Back half of a toy robot's head. It houses the cells and the speaker. Datum: middle of the seam plane at ear height; z up, depths measured backward, mm.

- Three LR44 cells (11.6 × 5.4) stacked along x at depth 16, z 4. With spring and contacts they fill x −10.5 to 9.9. Contacts: 6 wide clips straddling a 1.2 wall. Their two leads, each 0.8 across, run side by side down the inner face of the cell bay and are held there at x 0, z 8.
- Cell door from behind, 27.4 wide, z −3.6 to 13.6, with 6.4 wide screw lugs that reach z −9.2 and 17.2, seated at depth 17.6. M2 screws at x 0, z 14 and −6, opened many times; each is kept in the door by a clip, 4 across, at depth 17 to 17.4.
- Speaker, 18 across, at z −8, its front facing back at depth 7.3. It must be heard outside.
- Front half: 2 × 8 screws from behind at x ±9.8, z 18.4 and x ±12.5, z −7.2, heads seated at depth 3.5. Its lip, 0.7 thick, enters this half by 0.8 over the crown and either side of the neck.
- On the seam: neck shank, 7 across, turning with friction, with a flange, 10.4 across, inside the head from z −17.9 up; ear caps, 33 × 26, bedded at x ±15.7, each with a tongue that reaches depth 19.2, a stud, 6 across, at z 13 and a tab down to z −14.
- Loads: 70 N pull on the door; 850 mm falls.
- Yearly need: 200,000.

The cells must be reached from outside and the speaker from inside, so the part is worked from both faces. It is moulded in ABS with a nominal wall of 1.5 mm.

The cell bay is a pocket 12 mm wide, open to the back, with 1.2 mm walls. Its end walls are the blades that the contacts clip over, with slots beside them for the outer legs to reach the inside.

Repeated opening would wear threads cut in ABS, so the door screws run in brass inserts, 3 across and 4 long. These go in from inside against a shoulder, so a pull on the door presses them home: 35 N each at 70 N.

A round duct with a 1 mm wall seats the speaker between three posts and leads to three slots, 1.2 × 3 mm, in the back.

The head screws sit in deep 4.2 mm wells. The upper two wells are opened upward, where their walls would otherwise run out to a feather edge.

The part in CadQuery (millimetres):

```python
"""Head rear."""

import math
import cadquery as cq


class Form:
    """A rounded half body that rises from its parting plane, where u runs across and v up."""

    def __init__(self, box, corners, depth, full, tip, widest):
        self.box = box  # u0, u1, v0, v1 at the parting
        self.corners = corners  # fullness at top right, top left, bottom left, bottom right: 2 is an ellipse, 6 nearly square
        self.depth = depth
        self.full = full  # fullness along the depth, on the sides u0, u1, v0, v1
        self.tip = tip  # u, v of the crown
        self.widest = widest  # u, v at which the outline is highest and widest


def tan(degrees):
    return math.tan(math.radians(degrees))


def inset(box, by):
    return box[0] + by, box[1] - by, box[2] + by, box[3] - by


REAR, SIDE = cq.Plane((0, 0, 0), (-1, 0, 0), (0, 1, 0)), cq.Plane.named("YZ")
SKIN_DRAFT = 1.5
DRAFT = 1
PIN_DRAFT = 0.7
GAP, PLAY = 0.1, 0.2  # on each side of covers and journals; across pegs, spigots and bores
CLEAR_D = 2.3
WELL_D = 4.2
WELL_BOSS_D = 6.2
LEAD_IN = 0.3
GRIP = 0.08
SEAT_FLARE = 18
HEAD_Z, HEAD_WALL = 96, 1.5
HEAD_ROOM = (-15, 15, -18.5, 21.9)
HEAD_ROOM_CORNERS = (3.5, 3.5, 3.2, 3.2)
BAND_REAR = Form((-15.9, 15.9, -19.3, 23.4), (4, 4, 3.4, 3.4), 26.3, (4, 4, 2.5, 3.1), tip=(0, 4), widest=(0, 3))
CHEEK_REAR = Form((-19.5, 19.5, -20.3, 19.2), (4.4, 4.4, 2.9, 2.9), 22.6, (6, 6, 2.6, 4), tip=(0, 2), widest=(0, 3))
ROOM_REAR = Form(inset(HEAD_ROOM, -HEAD_WALL), HEAD_ROOM_CORNERS, BAND_REAR.depth, BAND_REAR.full, BAND_REAR.tip, BAND_REAR.widest)
CREST_W, CREST_H, CREST_REAR, CREST_R = 10.8, 0.6, 22, 2.2
LIP_W, LIP_H = 0.7, 0.8
UPPER_SCREWS, LOWER_SCREWS = [(9.8, 18.4), (-9.8, 18.4)], [(12.5, -7.2), (-12.5, -7.2)]
HEAD_SCREWS = UPPER_SCREWS + LOWER_SCREWS
HEAD_SEAT = 3.5
HEAD_RAMP = 6.5
FORK_Z = 8
FORK_GAP = 1.5
FORK_D = 1.6
FORK_H = 2.6
SPEAKER_D = 18
SPEAKER_Y = 7.3
SPEAKER_Z = -8
DUCT_BORE, DUCT_WALL, SPEAKER_POSTS, SPEAKER_POST_D, SPEAKER_POST_H = 16.4, 1, (45, 135, 270), 2.6, 1.2
VENTS, VENT_PITCH, VENT_W, VENT_H, VENT_Z = 3, 2.8, 1.2, 3, -13
CELL_D, CELL_H, CELLS, CELL_Y, CELL_Z = 11.6, 5.4, 3, 16, 4
BAY_W, BAY_WALL, STACK_X = 12, 1.2, -9.8
CONTACT_T = 0.2
CONTACT_W = 6
CONTACT_R = 0.4
CONTACT_TOP = 19.2
DIMPLE_H = 0.4
SPRING_L = 3.3
STRIP_T = 0.1
BAY_X0, BAY_X1 = STACK_X - STRIP_T - DIMPLE_H - CONTACT_T, STACK_X + CELLS * CELL_H + SPRING_L + CONTACT_T
BAY_FLOOR = CELL_Y - CELL_D / 2
DOOR_W = 27.4
DOOR_Z0 = -3.6
DOOR_Z1 = 13.6
DOOR_R = 2.5
DOOR_SEAT = 17.6
DOOR_SCREWS = [(0, CELL_Z + 10), (0, CELL_Z - 10)]
DOOR_LUG_D = 6.4
CLIP_ROOM_D = 4.4
CLIP_SINK = 0.7
INSERT_D, INSERT_L, INSERT_TOP, INSERT_BOSS_D = 3, 4, 16, 6  # M2 brass inserts, set from inside against a shoulder
EAR_SEAT = 15.7
EAR_TONGUE = (-15.8, 19.2, -1.8, 5)
EAR_TONGUE_T = 0.9
EAR_OUTLINE = [(0, 13.2, 40), (-13.8, 12.4, 5.5), (-14.8, 0, 50), (-13.4, -12.4, 5.5), (0, -13.1, 40), (17.4, -11.8, 8), (18.5, -0.5, 30), (17.4, 11.2, 8)]
EAR_OPENING = (-11.5, 15.2)
EAR_STUD_D = 6
EAR_STUD_Z = 13
EAR_TAB = (-5.2, 10, -14, -9.6)
NECK_Z = 75.4
NECK_D = 7
NECK_FLANGE_D = 10.4
NECK_UP = 2.7
NECK_PAD_W = 12.6


def outline(form, box, height):
    """The form's outline, fitted into box at a height over the parting."""
    u0, u1, v0, v1 = form.box
    um, vm = form.widest
    points = []
    for k in range(28):
        turn = (k + 0.5) / 28 * 2 * math.pi
        turn += 0.07 * math.sin(4 * turn)  # closer together at the corners
        c, s, n = math.cos(turn), math.sin(turn), form.corners[k // 7]
        size = (abs(c) ** n + abs(s) ** n) ** (-1 / n)
        c, s = c * size, s * size
        u = um + c * (u1 - um if c > 0 else um - u0)
        v = vm + s * (v1 - vm if s > 0 else vm - v0)
        points.append(REAR.toWorldCoords((box[0] + (u - u0) / (u1 - u0) * (box[1] - box[0]), box[2] + (v - v0) / (v1 - v0) * (box[3] - box[2]), height)))
    ring = points * 3

    def way(k):
        return ((ring[k + 1] - ring[k - 1]) * 8 - (ring[k + 2] - ring[k - 2])) * (1 / 12)

    return cq.Wire.assembleEdges([
        cq.Edge.makeSpline(ring[k:k + 15], tangents=[way(k), way(k + 14)], parameters=list(range(15)), scale=False)
        for k in (7, 21)
    ])


def skin(form, wall=0.0):
    """The form as one loft, with draft from the parting on. With wall: the room inside it, which reaches past the parting; a negative wall grows it."""
    box, depth, tip = inset(form.box, wall), form.depth - wall, form.tip
    mean, count, rows = sum(form.full) / 4, 12, []
    for k in range(-1 if wall > 0 else 0, count):
        turn = math.radians(80) * k / (count - 1)
        rise = math.sin(turn) * (math.cos(turn) ** mean + abs(math.sin(turn)) ** mean) ** (-1 / mean)
        sides = inset(box, tan(SKIN_DRAFT) * rise * depth)
        sides = [tip[i // 2] + (side - tip[i // 2]) * (1 - max(rise, 0) ** n) ** (1 / n) for i, (side, n) in enumerate(zip(sides, form.full))]
        rows.append(outline(form, sides, rise * depth))
    return cq.Workplane(obj=cq.Solid.makeLoft(rows))


def posts(plane, spots, d, start, end, taper=0.0):
    """Round bosses, pegs or holes square to plane: d across at start, widening by the angle taper toward end."""
    way, length = plane.zDir * math.copysign(1, end - start), abs(end - start)
    solids = []
    for u, v in spots:
        at = plane.toWorldCoords((u, v, start))
        if taper:
            solids.append(cq.Solid.makeCone(d / 2, d / 2 + tan(taper) * length, length, at, way))
        else:
            solids.append(cq.Solid.makeCylinder(d / 2, length, at, way))
    return cq.Workplane(obj=cq.Compound.makeCompound(solids))


def mouths(plane, spots, d, at, way):
    """Lead-ins for holes that run from the height at toward way."""
    return posts(plane, spots, d + 2 * LEAD_IN, at, at + way * (LEAD_IN + 0.1), -45)


def wells(plane, spots, seat, top, bottom=0, taper=PIN_DRAFT, d=WELL_D, clear=CLEAR_D):
    """Counterbored clearance holes, cored from both ends."""
    return posts(plane, spots, d, seat, top, taper).union(posts(plane, spots, clear, seat, bottom, DRAFT))


def rounded(points, radius=0, grow=0.0):
    """A polygon of (u, v) or (u, v, its own corner radius) points."""
    face = cq.Face.makeFromWires(cq.Wire.makePolygon([cq.Vector(p[0], p[1], 0) for p in points], close=True))
    for u, v, r in ((*p, radius)[:3] for p in points):
        if r:
            spot = cq.Vector(u, v, 0)
            corner = min(face.Vertices(), key=lambda c: (c.Center() - spot).Length)
            face = face.fillet2D(r, [corner])
    if grow:
        face = cq.Face.makeFromWires(face.outerWire().offset2D(grow, "arc")[0])
    return face


def both_sides(points):
    return points + [(-u, *rest) for u, *rest in points[::-1]]


def prism(face, plane, start, end):
    """face, drawn square to plane from start to end."""
    base = face.moved(cq.Location(plane)).translate(plane.zDir * start)
    return cq.Workplane(obj=cq.Solid.extrudeLinear(base, plane.zDir * (end - start)))


def block(box, start, end, taper=0.0, radius=0.0):
    """A block of x0, x1, z0, z1 at the depth start, narrowing by the angle taper toward the lesser depth end."""
    x0, x1, z0, z1 = box
    shape = cq.Sketch().rect(x1 - x0, z1 - z0)
    if radius:
        shape = shape.vertices().fillet(radius)
    return (
        cq.Workplane("XZ", origin=((x0 + x1) / 2, start, (z0 + z1) / 2))
        .placeSketch(shape)
        .extrude(start - end, taper=taper)
    )


def ramp(spot, way, start):
    """Opens the side of a screw well where its wall would run out to a feather edge"""
    out, r = REAR.toWorldCoords((*way, 0)).normalized(), WELL_D / 2 - 0.15
    across = cq.Plane(REAR.toWorldCoords((*spot, 0)), REAR.zDir.cross(out), out)
    face = rounded(both_sides([(r, start), (r + 0.3, start + 20)]), r - 0.1)
    return cq.Workplane(obj=cq.Solid.extrudeLinear(face.moved(cq.Location(across)), (out + REAR.zDir).normalized() * 7))


def saddle(d, start, end):
    """A split seat that grips a journal of d. Its mouths flare toward the seam, which lies along x"""
    r, flare = (d - GRIP) / 2, math.radians(SEAT_FLARE)
    u, v, mouth = r * math.cos(flare), r * math.sin(flare), r / math.cos(flare)
    return (
        cq.Workplane("XY", origin=(0, 0, start))
        .moveTo(u, -v)
        .lineTo(mouth, 0)
        .lineTo(u, v)
        .threePointArc((0, r), (-u, v))
        .lineTo(-mouth, 0)
        .lineTo(-u, -v)
        .threePointArc((0, -r), (u, -v))
        .close()
        .extrude(end - start)
    )


def door(grow, start, end):
    lug_d = DOOR_LUG_D + 2 * grow
    lugs = (
        cq.Workplane("XZ", origin=(0, start, CELL_Z))
        .slot2D(math.dist(*DOOR_SCREWS) + lug_d, lug_d, 90)
        .extrude(start - end, taper=DRAFT)
    )
    return block(inset((-DOOR_W / 2, DOOR_W / 2, DOOR_Z0, DOOR_Z1), -grow), start, end, DRAFT, DOOR_R + grow).union(lugs)


def bay(grow, end):
    box = inset((BAY_X0, BAY_X1, CELL_Z - BAY_W / 2, CELL_Z + BAY_W / 2), -grow)
    return block(box, DOOR_SEAT, end, PIN_DRAFT, 1 + grow)


def ear_tab(grow=0.0):
    y0, y1, z0, z1 = inset(EAR_TAB, -grow)
    return rounded([(y0, z1), (y0, z0 - y0 * tan(SKIN_DRAFT)), (0, z0), (y1, z0 + y1 * tan(SKIN_DRAFT)), (y1, z1)], 1.2 + grow)


def ear_seats():
    """Recesses for the ear caps, with a groove at each end for their tongues"""
    reach, out = EAR_TONGUE[1] + 0.5, EAR_SEAT + 8
    rise = reach * tan(PIN_DRAFT)
    ledge = EAR_SEAT - rise
    y0, y1, z0, z1 = inset(EAR_TONGUE, -GAP)
    tongue = rounded([(y0, z0), (y1, z0), (y1, z1), (y0, z1)], 0.8 + GAP)
    floor = (
        cq.Workplane("XY", origin=(0, 0, -20))
        .polyline([(ledge + rise, -reach), (ledge + 0.01, 0), (ledge + rise, reach), (ledge - 1, reach), (ledge - 1, -reach)])
        .close()
        .extrude(40)
    )
    seat = (
        prism(rounded(EAR_OUTLINE, grow=GAP), SIDE, ledge, out)
        .union(prism(tongue, SIDE, ledge, EAR_SEAT + EAR_TONGUE_T + GAP))
        .union(posts(SIDE, [(0, EAR_STUD_Z)], EAR_STUD_D + 2 * GAP, ledge, out))
        .union(prism(ear_tab(GAP), SIDE, ledge, out))
        .cut(floor)
    )
    return seat, seat.mirror("YZ")


def ear_openings():
    """The side walls are open behind the ear caps"""
    y0, y1 = EAR_OPENING
    opening = prism(rounded(EAR_OUTLINE, grow=-0.5), SIDE, EAR_SEAT - 6, EAR_SEAT + 0.5).intersect(block((0, 30, -20, 20), y1, y0))
    return opening, opening.mirror("YZ")


def neck_seat():
    """The head's halves grip the neck post under its flange"""
    z, flange = NECK_Z - HEAD_Z + NECK_UP, NECK_FLANGE_D / 2 + 0.3
    return (
        cq.Workplane("XZ")
        .polyline([(0, z - GAP), (NECK_D / 2 + PLAY, z - GAP), (flange, z), (flange + 0.2, z + 3), (0, z + 3)])
        .close()
        .revolve(360, (0, 0), (0, 1))
        .union(saddle(NECK_D, z - NECK_UP - 0.3, z))
    )


def neck_pad():
    """Thickens the floor round the neck post"""
    z = NECK_Z - HEAD_Z + NECK_UP + GAP
    return block(inset((-NECK_PAD_W / 2, NECK_PAD_W / 2, z - 2, z), -18 * tan(DRAFT)), 16, -2, DRAFT)


def lip_step(play):
    """The step in the seam that takes the front half's lip, over the crown and either side of the neck"""
    ring = outline(ROOM_REAR, inset(HEAD_ROOM, -LIP_W - play), -1)
    neck = NECK_FLANGE_D / 2 + 1.5 - play
    return (
        cq.Workplane(obj=cq.Solid.extrudeLinear(ring, [], cq.Vector(0, LIP_H + 1, 0)))
        .cut(block((-20, 20, EAR_TAB[2] - 0.6 + play, EAR_STUD_Z + EAR_STUD_D / 2 + 0.8 - play), LIP_H + 1, -2))
        .cut(block((-neck, neck, -22, 0), LIP_H + 1, -2))
    )


def screw_bosses(d, start):
    """The upper two are joined fully to their corners; the lower two stand beside the speaker"""
    bosses = posts(REAR, LOWER_SCREWS, d, start, 26, PIN_DRAFT)
    wide = d + 2 * tan(DRAFT) * 26
    for x, z in UPPER_SCREWS:
        dx = math.copysign(1.5, x)
        bosses = bosses.union(
            cq.Workplane("XZ", origin=(x + dx, 26 + start, z + 2))
            .slot2D(2 * math.hypot(dx, 2) + wide, wide, math.degrees(math.atan2(2, dx)))
            .extrude(26, taper=DRAFT)
        )
    return bosses


def head_shell():
    plan = rounded(both_sides([(CREST_W / 2 + 4 * tan(DRAFT), -4), (CREST_W / 2 - CREST_REAR * tan(DRAFT), CREST_REAR)]), CREST_R)
    return (
        skin(BAND_REAR, -CREST_H)
        .intersect(prism(plan, cq.Plane.named("XY"), 10, 30))
        .union(skin(BAND_REAR))
        .union(skin(CHEEK_REAR))
    )


def speaker_duct():
    """Seats the speaker between three posts, and leads its front to the vents"""
    centre, depth = [(0, SPEAKER_Z)], BAND_REAR.depth
    reach = SPEAKER_D / 2 + SPEAKER_POST_D / 4
    spots = [(reach * math.cos(math.radians(a)), SPEAKER_Z + reach * math.sin(math.radians(a))) for a in SPEAKER_POSTS]
    duct = posts(REAR, centre, DUCT_BORE + 2 * DUCT_WALL + 0.4, SPEAKER_Y, depth, PIN_DRAFT)
    for web in ((-LOWER_SCREWS[0][0], LOWER_SCREWS[0][0], SPEAKER_Z - 1.6, SPEAKER_Z + 2.6), (-4.5, 4.5, HEAD_ROOM[2] - 1, SPEAKER_Z)):  # to the screw bosses and the floor
        duct = duct.union(block(inset(web, -(depth - SPEAKER_Y) * tan(PIN_DRAFT)), depth, SPEAKER_Y, PIN_DRAFT))
    return (
        duct.union(posts(REAR, spots, SPEAKER_POST_D, SPEAKER_Y - SPEAKER_POST_H, depth, DRAFT))
        .cut(posts(REAR, centre, SPEAKER_D + PLAY, 0, SPEAKER_Y))
        .cut(posts(REAR, centre, DUCT_BORE + 0.4, SPEAKER_Y, depth, -PIN_DRAFT))
    )


def contact_blade(x):
    """A contact clips over it; its chamfers spread the contact's legs"""
    half, top = BAY_WALL / 2, CONTACT_TOP - 0.05
    return (
        cq.Workplane("XY", origin=(x, 0, CELL_Z - CONTACT_W / 2 - 0.5))
        .polyline(both_sides([(half, DOOR_SEAT - 0.5), (half, top - CONTACT_R), (half - CONTACT_R, top)]))
        .close()
        .extrude(CONTACT_W + 1)
    )


def contact_window(x0, x1):
    """A contact's outer leg reaches through it into the head"""
    return block((x0, x1, CELL_Z - CONTACT_W / 2 - 0.2, CELL_Z + CONTACT_W / 2 + 0.2), DOOR_SEAT + 0.01, DOOR_SEAT - BAY_WALL)


insert_end, under_bay = INSERT_TOP - INSERT_L, BAY_FLOOR - BAY_WALL

room = skin(ROOM_REAR, HEAD_WALL)
for opening in ear_openings():
    room = room.union(opening)
room = (
    room.cut(screw_bosses(WELL_BOSS_D, -2))
    .cut(neck_pad())
    .cut(door(BAY_WALL + 0.9, BAND_REAR.depth, DOOR_SEAT - BAY_WALL))
    .cut(block((-4.5, 4.5, DOOR_Z1, HEAD_ROOM[3] + 1), BAND_REAR.depth, DOOR_SEAT - BAY_WALL, DRAFT))
    .cut(bay(BAY_WALL, under_bay))
    .cut(block(inset((0, 0, DOOR_SCREWS[1][1], DOOR_SCREWS[0][1]), -INSERT_BOSS_D / 2), DOOR_SEAT, insert_end - LEAD_IN, DRAFT, 2.8))
    .cut(posts(REAR, [(s * (FORK_GAP + FORK_D) / 2, FORK_Z) for s in (1, -1)], FORK_D, BAY_FLOOR, under_bay - FORK_H, -DRAFT))
    .cut(speaker_duct())
)

rear = head_shell().cut(room).cut(lip_step(GAP)).cut(neck_seat())
for seat in ear_seats():
    rear = rear.cut(seat)
rear = rear.cut(wells(REAR, HEAD_SCREWS, HEAD_SEAT, BAND_REAR.depth))
for x, z in UPPER_SCREWS:
    rear = rear.cut(ramp((x, z), (0.7 * x, z), HEAD_RAMP))
rear = rear.cut(door(GAP + 9 * tan(DRAFT), DOOR_SEAT + 9, DOOR_SEAT))
for x in (BAY_X0 - BAY_WALL / 2, BAY_X1 + BAY_WALL / 2):
    rear = rear.union(contact_blade(x))

vents = (
    cq.Workplane("ZX", origin=(0, 15, VENT_Z))
    .rarray(1, VENT_PITCH, 1, VENTS)
    .slot2D(VENT_H, VENT_W)
    .extrude(BAND_REAR.depth, taper=-DRAFT)
)
rear = (
    rear.cut(contact_window(BAY_X0 - BAY_WALL - 1, BAY_X0 - BAY_WALL))
    .cut(contact_window(BAY_X1 + BAY_WALL, BAY_X1 + BAY_WALL + 1))
    .cut(bay(0, BAY_FLOOR))
    .cut(posts(REAR, DOOR_SCREWS, INSERT_D - GRIP, INSERT_TOP, insert_end - LEAD_IN, PIN_DRAFT))
    .cut(mouths(REAR, DOOR_SCREWS, INSERT_D, insert_end - LEAD_IN, 1))
    .cut(wells(REAR, DOOR_SCREWS, DOOR_SEAT - CLIP_SINK, DOOR_SEAT, INSERT_TOP, d=CLIP_ROOM_D))
    .cut(vents)
)

result = rear
```
